A planetary reducer with its motor stands on a gantry's saddle plate, and its pinion reaches through to a rack. This part joins reducer and saddle, and lets the pinion be set to its rack.

- Reducer: 100 mm nose, eight M8 threads 16 mm deep on a 120 mm circle, body 140 mm across; above it a 130 mm square motor
- The reducer's face must stand 20 mm off the saddle, so that pinion and rack line up
- Saddle: flat, with four M12 threads, 176 mm apart along the rack and 100 mm across it
- An M8 jack screw pushes toward the rack, 10 mm above the saddle; its block stands 87 mm from the reducer's axis
- Pinion force: up to 9 kN
- 20 a year

The reducer must sit true to its nose, yet slide a little on the saddle. So the plate has a close bore for the one and slots for the other.

It is S355, 210 x 150 mm, faced down to the 20 mm that the pinion's position asks for. The 100 mm bore is H7 with a lead-in at both faces. The reducer rests on one face and the saddle on the other, so the two are milled parallel within 0.02 mm to keep the nose square to the saddle. The bore is milled in one set-up with one of them.

Eight M8 screws enter from the saddle's side. Their counterbores are 9 mm deep, so the heads lie below the sliding face. They leave only 2.5 mm to the bore, and 1.5 at its lead-in, which is tight, but the screws clamp behind it.

Four slots, 13.5 mm wide and 4 mm longer than that, point toward the rack. At 88 mm from the axis their screws stand outside the 130 mm motor, and a key reaches them straight. The jack screw meets the middle of the edge, with 12 mm of room. Zinc plated.

CAD program (CadQuery, mm):

```python
"""Drive plate. The reducer's face lies on z = 0 and the saddle's side is on top; the rack runs along x."""

import cadquery as cq

LEAD_IN = 1

# Reducer
pcd = 120
screw = 8
nose = 100
length, width, t = 210, 150, 20
slots = (176, 100)

# Threads: M8 for the reducer's screws, M12 for the slots
screw_clear = 9
screw_sink = 15
slot_clear = 13.5

part = (
    cq.Workplane("XY")
    .box(length, width, t, centered=(True, True, False))
    .edges("|Z")
    .fillet(12)
)

# Fitting bore, with a lead-in for each way that something goes in.
part = (
    part.faces(">Z")
    .workplane(origin=(0, 0, 0))
    .hole(nose)
    .edges(cq.selectors.RadiusNthSelector(-1))
    .chamfer(LEAD_IN)
)

part = (
    part.faces(">Z")
    .workplane(origin=(0, 0, 0))
    .rarray(*slots, 2, 2)
    .slot2D(4 + slot_clear, slot_clear, 90)
    .cutThruAll()
)

part = (
    part.faces(">Z")
    .workplane(origin=(0, 0, 0))
    .polarArray(pcd / 2, 180 / 8, 360, 8)
    .cboreHole(screw_clear, screw_sink, screw + 1)
)

result = part
```
